Motor leads pass through a turning hollow shaft in a robot's elbow. They need a still, smooth lining, which also gives the rear oil seal something to run on. Distances run forward from the inner face of the elbow's rear cover.

- Rear cover: 12 mm thick, with a 75 mm bore, an O-ring at its inner face and four M4 threads there on a 90 mm circle.
- Seal for 75 mm, turning with the gear; its lip runs at 38 to 39. The sleeve is pushed into it from behind.
- Shaft: bore 72 mm, from 51 to 105, turning ±190° at up to 430°/s.
- Inside, leads up to 5.6 mm thick lie round a 53 mm bush and need 8 mm of radial room. They enter from behind, over the rear edge.
- A turning collar begins at 105.
- Greased inside, oil outside at the rear. 1,500 a year.

The leads' room fixes the bore: 53 + 2 × 8 = 69 mm. The shaft's 72 mm, less half a millimetre of air all round, fixes the front part's outside at 71. That leaves a wall of only 1 mm, so I use steel, turned from C45 tube.

Toward the rear there is more room, and the outside grows to 75 mm for the seal's track. C45 tube as delivered is too soft there, and the lip would wear a groove in it, so the track is induction-hardened to at least 45 HRC and then ground. A taper about 5 mm long joins the two diameters and leads the seal's lip on when the sleeve is pushed in.

A flange 100 mm across and 3 thick lies against the cover's inner face, covers the O-ring and takes the four screws. Behind it the sleeve fills the cover's bore and stands 2 mm out. Its mouth there is flared by 2 mm on the radius, so that the leads do not bend over an edge. The front end stops 1 mm short of the turning collar.

The model, in build123d:

```python
"""J4 sleeve. z runs forward along its axis; the rear cover's inner face, from which the brief measures, lies at z = 82."""

import math
from collections import namedtuple
from build123d import *

LEAD_IN, FLARE = 0.5, math.tan(math.radians(30))
SLIP = 0.04  # play of a pilot, taken off the shaft
CLEAR = {2.5: 2.7, 3: 3.4, 4: 4.5, 5: 5.5, 6: 6.6, 8: 9, 10: 11, 16: 18}
CASING_BACK = 78
J4_REAR_SEAL = (75, 95, 10)
SPINDLE_BORE = 72
SLEEVE_X, SLEEVE_BORE, SLEEVE_TRACK_X, SLEEVE_FLANGE_D, SLEEVE_FLANGE, SLEEVE_PCD = (68, 186), 69, 123, 100, 3, 90
FRONT, BACK, LEFT, RIGHT, UP, DOWN = (Vector(v) for v in [(1, 0, 0), (-1, 0, 0), (0, 1, 0), (0, -1, 0), (0, 0, 1), (0, 0, -1)])


def at_z(z):
    return Plane.XY.offset(z)


def spot(point, way, across=None):
    """A frame at the point whose z runs that way."""
    way = Vector(way)
    across = across or (LEFT if abs(way.X) > 0.9 else FRONT - way * way.X)
    return Location(Plane(point, across, way))


def spaced(count, first=0):
    return [first + k * 360 / count for k in range(count)]


def polar(r, angle):
    return r * math.cos(math.radians(angle)), r * math.sin(math.radians(angle))


def circle_of(d, angles, centre=(0, 0)):
    return [(centre[0] + u, centre[1] + v) for u, v in (polar(d / 2, a) for a in angles)]


def on(plane, *pairs):
    """Sketch points as points of the piece."""
    return [plane.from_local_coords(p) for p in pairs]


def outline(corners, inset=0):
    """A sketch through corners (u, v, radius), drawn in by the inset."""
    points = [Vector(u, v) for u, v, _ in corners]
    sense = math.copysign(1, sum(a.cross(b).Z for a, b in zip(points, points[1:] + points[:1])))
    arcs = []
    for before, point, after, (*_, r) in zip(points[-1:] + points, points, points[1:] + points[:1], corners):
        a, b = (before - point).normalized(), (after - point).normalized()
        half, middle, convex = math.radians(a.get_angle(b)) / 2, (a + b).normalized(), math.copysign(1, b.cross(a).Z * sense)
        point += middle * (convex * inset / math.sin(half))
        r = r and max(r - convex * inset, 0.5)
        arcs.append((point + a * (r / math.tan(half)), point + middle * (r / math.sin(half) - r), point + b * (r / math.tan(half))))
    return joined(arcs)


def joined(arcs):
    edges = []
    for arc, following in zip(arcs, arcs[1:] + arcs[:1]):
        if (arc[2] - arc[0]).length > 1e-6:
            edges.append(Edge.make_three_point_arc(*arc))
        edges.append(Edge.make_line(arc[2], following[0]))
    return Face(Wire(edges))


def half_section(points):
    """The (r, z) sketch of a round piece."""
    return Face(Wire.make_polygon([(r, 0, z) for r, z in points]))


Bore = namedtuple("Bore", "kind name points way d depth pitch", defaults=[0])
Flat = namedtuple("Flat", "name plane way corners rise")


def drilled(name, points, way, d, depth):
    return Bore("drill", name, points, way, d, depth)


def drill_point(r):
    return r * math.tan(math.radians(20))


def bore_profile(cut):
    r, depth = cut.d / 2, cut.depth
    if cut.kind in ("tap", "ream"):
        core, deep = (r - cut.pitch / 2, depth + 2 * cut.pitch) if cut.pitch else (r - 0.1, depth + 1)
        return [(0, 0), (r, 0), (r, -depth), (core, -depth), (core, -deep), (0, -deep - drill_point(core))]
    if cut.kind == "flare":
        return [(0, 0), (r + depth * FLARE, 0), (r - FLARE, -depth - 1), (0, -depth - 1)]
    if cut.kind == "seat":
        return [(0, 0), (r + LEAD_IN, 0), (r, -LEAD_IN), (r, -depth), (0, -depth)]
    return [(0, 0), (r, 0), (r, -depth), (0, -depth - (drill_point(r) if cut.kind == "drill" else 0))]


def machine(cuts):
    """Takes the milled faces, then the bores, out of the part in hand."""
    for cut in cuts:
        if isinstance(cut, Flat):
            extrude(cut.plane * outline(cut.corners), cut.rise, cut.way, mode=Mode.SUBTRACT)
    for kinds in (("seat", "room"), ("sink", "thread", "flare"), ("drill", "ream", "tap", "tap through")):
        tools = [spot(point, cut.way) * Solid.revolve(half_section(bore_profile(cut)), 360, Axis.Z)
                 for cut in cuts if isinstance(cut, Bore) and cut.kind in kinds for point in cut.points]
        if tools:
            add(tools, mode=Mode.SUBTRACT)


def stepped(start, steps, side, chamfer):
    """One flank of a turned piece as (r, z), each proud corner chamfered; side is 1 outside, -1 inside."""
    points = []
    for k, (d, end) in enumerate(steps):
        ends = []
        for other in (k - 1, k + 1):
            drop = side * (d - steps[other][0]) / 2 if 0 <= other < len(steps) else chamfer
            ends.append(0 if drop <= 0 or not d or not chamfer else drop if drop < chamfer + 0.4 else chamfer)
        first, last = (size and max(size, chamfer) for size in ends)
        points += [(d / 2 - side * ends[0], start), (d / 2, start + first), (d / 2, end - last), (d / 2 - side * ends[1], end)]
        start = end
    return [p for p, before in zip(points, [(-1, 0)] + points) if math.dist(p, before) > 1e-6]


REAR_COVER_SPIGOT = 4
SLEEVE_SCREWS = circle_of(SLEEVE_PCD, spaced(4, 45))
SLEEVE_FLANGE_X = (CASING_BACK + REAR_COVER_SPIGOT, CASING_BACK + REAR_COVER_SPIGOT + SLEEVE_FLANGE)
SLEEVE_STEPS = [(J4_REAR_SEAL[0] - SLIP, SLEEVE_FLANGE_X[0]), (SLEEVE_FLANGE_D, SLEEVE_FLANGE_X[1]), (J4_REAR_SEAL[0], SLEEVE_TRACK_X)]
SLEEVE_OUTSIDE = stepped(SLEEVE_X[0], SLEEVE_STEPS, 1, LEAD_IN)[:-1] + stepped(SLEEVE_TRACK_X + 4, [(SPINDLE_BORE - 1, SLEEVE_X[1])], 1, 0.3)[1:]
SLEEVE_INSIDE = [(SLEEVE_BORE / 2 + flare, SLEEVE_X[0] + x) for flare, x in ((2, 0), (1, 0.7), (0.3, 2))] + stepped(SLEEVE_X[0] + 4, [(SLEEVE_BORE, SLEEVE_X[1])], -1, 0.3)[1:]
SLEEVE_CUTS = [drilled("screw holes", on(at_z(SLEEVE_FLANGE_X[0]), *SLEEVE_SCREWS), DOWN, CLEAR[4], SLEEVE_FLANGE)]
outside = SLEEVE_OUTSIDE
inside = SLEEVE_INSIDE
cuts = SLEEVE_CUTS

with BuildPart() as piece:
    revolve(half_section(outside + inside[::-1]), Axis.Z)
    machine(cuts)

result = piece.part
```
